- Insulating block in which an installer punches four wires onto their blades with a 110 tool, 150 N a blow.
- Datum: block centre on the board's top. Wires run along x, the row of wires along y; mm.
- Blades: 4.2 wide along y, 0.35 thick, top z 12.5, at y -5.7, -1.9, 1.9 and 5.7, alternately at x +1 and -1. Their tails, 0.8 wide with barbs 1.1 wide at z 0.3 to 1.1, are pressed in from above. The shoulders above the tails start at z 1.6. The tines spread by up to 0.2 each.
- Wire cores: 0.9 to 1.6 across the insulation, to end up with their underside at z 9.
- Like blocks stand 16.2 away in x, with an 8 mm cable passing between, and 23.5 away in y.
- Yearly number: 960,000.

Repeated blows call for a tough plastic, so the block is white polycarbonate, V0. All its hollows open upwards, so it is moulded in one half against a flat plate, with 0.5 degrees of draft.

It is 6 mm wide, which leaves 10.2 mm beside it for the 8 mm cable, 18.2 mm long and 14.5 mm high, 2 mm above the blades.

Each wire drops into a way 1.6 mm wide whose floor stops it at z 9. Ribs at both faces, 0.4 mm thick at the wire, leave a 0.8 mm gap there that grips the insulation; the thinnest core is squeezed by only 0.1 mm, and there the blade does the holding. The gap flares to 2.6 mm at the top to catch the wire. A groove along the middle takes the tool.

The blades stand in pockets of 1 x 4.4 mm, which give the tines room to spread. Below, slots 0.9 mm long with a lead-in hold the barbs.

The model, in FreeCAD:

```python
"""IDC block."""

import math

import FreeCAD as App
import Part
from FreeCAD import Vector

DRAFT = 0.5
FUNNEL = 0.3
BLOCK_W, BLOCK_L, BLOCK_H, BLOCK_FLOOR = 6, 18.2, 14.5, 1.6
WIRE_WAY, WIRE_Z, WIRE_MOUTH, RIB_GAP, RIB_T = 1.6, 9, 2.6, 0.9, 0.5  # ribs at both faces bite the insulation
BLADES, BLADE_PITCH, BLADE_STAGGER, POCKET_L, POCKET_W = 4, 3.8, 1, 4.4, 1
BLADE_T = 0.35
TAIL_SLOT = 0.9


def row(count, pitch):
    return [(i - (count - 1) / 2) * pitch for i in range(count)]


BLADE_AT = [(BLADE_STAGGER * (-1) ** i, y) for i, y in enumerate(row(BLADES, BLADE_PITCH))]


def at_top(size, z):
    """The width at the top of the block of a drafted opening that has the given size at height z."""
    return size + 2 * (BLOCK_H - z) * math.tan(math.radians(DRAFT))


def frustum(foot, top, z1, z2, x=0, y=0):
    """A solid centred on (x, y), with the (width, length) foot at z1 and top at z2."""
    (w1, l1), (w2, l2) = foot, top
    wedge = Part.makeWedge(
        -w1 / 2, 0, -l1 / 2, -l2 / 2, -w2 / 2,
        w1 / 2, z2 - z1, l1 / 2, l2 / 2, w2 / 2,
    )
    wedge.rotate(Vector(0, 0, 0), Vector(1, 0, 0), 90)  # wedges taper along y
    wedge.translate(Vector(x, y, z1))
    return wedge


def drafted(width, length, z, x=0, y=0):
    """A drafted opening from height z, where it has the given size, to the top of the block."""
    return frustum((width, length), (at_top(width, z), at_top(length, z)), z, BLOCK_H, x, y)


# two crossing bars and a quarter cone in each corner
corner_r = POCKET_W / 2
inset = BLOCK_H * math.tan(math.radians(DRAFT))
core_w, core_l = BLOCK_W - 2 * corner_r, BLOCK_L - 2 * corner_r
block = frustum((BLOCK_W, core_l), (BLOCK_W - 2 * inset, core_l), 0, BLOCK_H)
parts = [frustum((core_w, BLOCK_L), (core_w, BLOCK_L - 2 * inset), 0, BLOCK_H)]
for i, (sx, sy) in enumerate([(1, 1), (-1, 1), (-1, -1), (1, -1)]):
    corner = Part.makeCone(corner_r, corner_r - inset, BLOCK_H, Vector(0, 0, 0), Vector(0, 0, 1), 90)
    corner.rotate(Vector(0, 0, 0), Vector(0, 0, 1), 90 * i)
    corner.translate(Vector(sx * core_w / 2, sy * core_l / 2, 0))
    parts.append(corner)
block = block.multiFuse(parts).removeSplitter()

# gaps between the ribs, flared at the top
gap_foot = RIB_GAP - 2 * (BLOCK_H - WIRE_Z) * math.tan(math.radians(DRAFT))
gap = frustum((2 * BLOCK_W, gap_foot), (2 * BLOCK_W, RIB_GAP), WIRE_Z, BLOCK_H)
mouth_points = [
    Vector(-BLOCK_W, -WIRE_MOUTH / 2, BLOCK_H),
    Vector(-BLOCK_W, 0, BLOCK_H - WIRE_MOUTH),
    Vector(-BLOCK_W, WIRE_MOUTH / 2, BLOCK_H),
]
mouth = Part.Face(Part.makePolygon(mouth_points + mouth_points[:1])).extrude(Vector(2 * BLOCK_W, 0, 0))
gap = gap.fuse(mouth).removeSplitter()
for _, y in BLADE_AT:
    block = block.cut(gap.translated(Vector(0, y, 0)))

# room for core and tool
for _, y in BLADE_AT:
    block = block.cut(drafted(BLOCK_W - 2 * RIB_T, WIRE_WAY, WIRE_Z, 0, y))
block = block.cut(drafted(2 * BLADE_STAGGER + POCKET_W, (BLADES - 1) * BLADE_PITCH, WIRE_Z))
block = block.removeSplitter()

# the tines spread in these
for x, y in BLADE_AT:
    block = block.cut(drafted(POCKET_W, POCKET_L, BLOCK_FLOOR, x, y))

# for the tails, with a lead-in
for x, y in BLADE_AT:
    tail = (BLADE_T, TAIL_SLOT)
    lead_in = (BLADE_T + 2 * FUNNEL, TAIL_SLOT + 2 * FUNNEL)
    block = block.cut(frustum(tail, lead_in, BLOCK_FLOOR - FUNNEL, BLOCK_FLOOR, x, y))
    block = block.cut(
        Part.makeBox(BLADE_T, TAIL_SLOT, BLOCK_FLOOR, Vector(x - BLADE_T / 2, y - TAIL_SLOT / 2, 0))
    )

result = block.removeSplitter()
Part.show(result)
```
